- Job: carries a drone's flight battery beneath two parallel rails.
- Datum: the plate's centre, x across the rails, y along them.
- Above: four clamp feet with flat undersides, all at one height. Each takes an M2.5 screw from below, at x = ±37.5 and y = ±40 mm. Screw heads are 4.7 mm across.
- Below: a pack up to 165 x 68 mm, long side along y, 0.8 kg. Two straps of 20 mm webbing go round it and through the plate.
- Load: 8 N hanging from the straps, doubled in a hard landing.
- Every gram counts; loads are small.
- Outdoors, damp, 0 to 40 °C.
- 2,000 a year.

The load is only 8 N, so I use 1.5 mm phenolic laminate, drilled and routed. The outline is 82 x 88 mm: four corners reach out to the screws, and the sides draw in to 54 mm between them.

Four slots of 23 x 3 mm take the webbing. They sit at x = ±20 and y = ±20 mm, so the two straps hold the pack at two places along its length. The pack lies between the screw heads, which leave 70 mm.

Five wide slots across the middle remove weight. Between the left and right strap slots, a cut along y still meets about 30 mm of material. The straps pull 17.5 mm inside the screws, so the bending is 4 x 17.5 = 70 N mm, or about 6 MPa; a hard landing doubles it.

All corners are rounded, which suits the cutter and avoids notches in a brittle sheet. The plate is symmetrical, so it fits either way round.

CAD program (FreeCAD, mm):

```python
"""Battery plate."""

import math

import FreeCAD as App
import Part
from FreeCAD import Vector

CLEAR = 2.7
FULL_SHEET = 1.5
CORNER_R = 1.2
BATTERY_RIM = [(27, 30), (41, 35), (41, 44), (18, 44), (14, 39)]
BATTERY_SLOTS = [(0, 42, 10), (16, 28, 11), (31, 28, 8)]  # y, length, width
STRAP_X, STRAP_Y, STRAP_SLOT = 20, 20, (23, 3)  # for 20 mm webbing
TRAY_CLAMP_Y = 40
TRAY_SCREW = 7.5
RAIL_X = 30


def four(points):
    """Each point in all four quarters."""
    return list(dict.fromkeys((i * x, j * y) for x, y in points for i in (1, -1) for j in (1, -1)))


def about_x(half):
    return half + [(x, -y) for x, y in half[::-1]]


def about_y(half):
    return half + [(-x, y) for x, y in half[::-1]]


def whole(quarter):
    return about_x(about_y(quarter))


def rounded(points, radius=CORNER_R):
    """A polygon with round corners."""
    corners = [Vector(x, y, 0) for x, y in points]
    arcs = []
    for before, corner, after in zip(corners[-1:] + corners[:-1], corners, corners[1:] + corners[:1]):
        u = (before - corner).normalize()
        v = (after - corner).normalize()
        half_angle = u.getAngle(v) / 2
        setback = radius / math.tan(half_angle)
        middle = corner + (u + v).normalize() * (radius / math.sin(half_angle) - radius)
        arcs.append((corner + u * setback, middle, corner + v * setback))
    edges = []
    for arc, following in zip(arcs, arcs[1:] + arcs[:1]):
        edges.append(Part.Arc(*arc).toShape())
        edges.append(Part.LineSegment(arc[2], following[0]).toShape())
    return Part.Face(Part.Wire(edges))


def waisted_slot(length, width):
    """A slot that removes weight: flat ends with bevelled corners, and a little narrower in the middle."""
    a, b = length / 2, width / 2
    return rounded(whole([(a, b - 1.8), (a - 1.8, b), (a / 2, b), (a / 2 - 1.5, b - 0.8)]))


def strap_slot(length, width):
    """A slot along y with round ends."""
    r = width / 2
    h = length / 2 - r
    return Part.Face(Part.Wire([
        Part.LineSegment(Vector(r, -h, 0), Vector(r, h, 0)).toShape(),
        Part.Arc(Vector(r, h, 0), Vector(0, h + r, 0), Vector(-r, h, 0)).toShape(),
        Part.LineSegment(Vector(-r, h, 0), Vector(-r, -h, 0)).toShape(),
        Part.Arc(Vector(-r, -h, 0), Vector(0, -h - r, 0), Vector(r, -h, 0)).toShape(),
    ]))


TRAY_HOLES = four([(RAIL_X + TRAY_SCREW, TRAY_CLAMP_Y)])

up = Vector(0, 0, FULL_SHEET)
plate = rounded(whole(BATTERY_RIM), 2).extrude(up)

cutouts = []
for y, length, width in BATTERY_SLOTS:
    slot = waisted_slot(length, width).extrude(up)
    cutouts += [slot.translated(Vector(px, py, 0)) for px, py in four([(0, y)])]
slot = strap_slot(*STRAP_SLOT).extrude(up)
cutouts += [slot.translated(Vector(px, py, 0)) for px, py in four([(STRAP_X, STRAP_Y)])]
cutouts += [Part.makeCylinder(CLEAR / 2, FULL_SHEET, Vector(px, py, 0)) for px, py in TRAY_HOLES]

result = plate.cut(cutouts)
Part.show(result)
```
